- Cross foot at the front of a home exercise bench; it stops the bench rocking sideways.
- Held in a downward-facing steel saddle, 112 mm long and 48.4 mm wide inside. Datum: underside of the saddle's web, at its middle.
- Two M8 bolts run front to back through the saddle, 45 mm to each side and 14.3 mm below the datum.
- The floor is 32.6 mm below the datum. Rubber pads, 4 mm thick, go between foot and floor.
- Bought ribbed plastic plugs close open tube ends; their heads stand out 3 mm.
- The footplate just behind is 360 mm wide; the stance must be wider. The bench may take 650 mm of floor width.
- Load: 950 N down through the saddle. On an uneven floor one end may carry all of it.
- The buyer bolts it on. Sweat, indoor floors. 10,000 a year.

A sawn length of 47.6 x 28.6 mm tube does the whole job. Its width drops into the 48.4 mm saddle with 0.4 mm a side, and its height plus the 4 mm pads exactly fills the 32.6 mm to the floor.

At 426 mm long it stands 33 mm beyond the footplate on each side, with room for a 90 mm floor pad under each end. A plug pressed into each end after coating covers the sawn edge, which could cut a foot, and keeps sweat out of the tube.

If one pad carries everything, its centre is 121 mm outside the nearer bolt: 950 N x 121 mm = 115 Nm. On a 1.5 mm wall that is about 56 MPa, so mild steel S235 is enough.

The two 9 mm bolt holes go through the front and rear walls at mid-height, where bending stress is lowest. They are drilled in a jig, and the tube is then powder coated. It needs no welding, so it packs flat as a plain bar.

CAD program (FreeCAD, mm):

```python
"""Front stabiliser. The origin is the tube's centre, 14.3 mm below the underside of the saddle's web; z is up."""

import FreeCAD as App
import Part
from FreeCAD import Vector

INCH = 25.4
WALL = 1.5
TUBE_R = 3
BASE_W, BASE_H = 1.875 * INCH, 1.125 * INCH
BOLT_HOLE = 9
FRONT_L = 426
SADDLE_BOLT_X = 45


def rounded_bar(w, h, length, r):
    bar = Part.makeBox(length, w, h, Vector(-length / 2, -w / 2, -h / 2))
    long_edges = [e for e in bar.Edges if e.BoundBox.XLength > length / 2]
    return bar.makeFillet(r, long_edges)


def box_tube(w, h, length, wall=WALL, r=TUBE_R):
    outer = rounded_bar(w, h, length, r)
    inner = rounded_bar(w - 2 * wall, h - 2 * wall, length, r - wall)
    return outer.cut(inner)


bolt_holes = [
    Part.makeCylinder(BOLT_HOLE / 2, 2 * BASE_W, Vector(x, -BASE_W, 0), Vector(0, 1, 0))
    for x in (-SADDLE_BOLT_X, SADDLE_BOLT_X)
]

result = box_tube(BASE_W, BASE_H, FRONT_L).cut(bolt_holes)
Part.show(result)
```
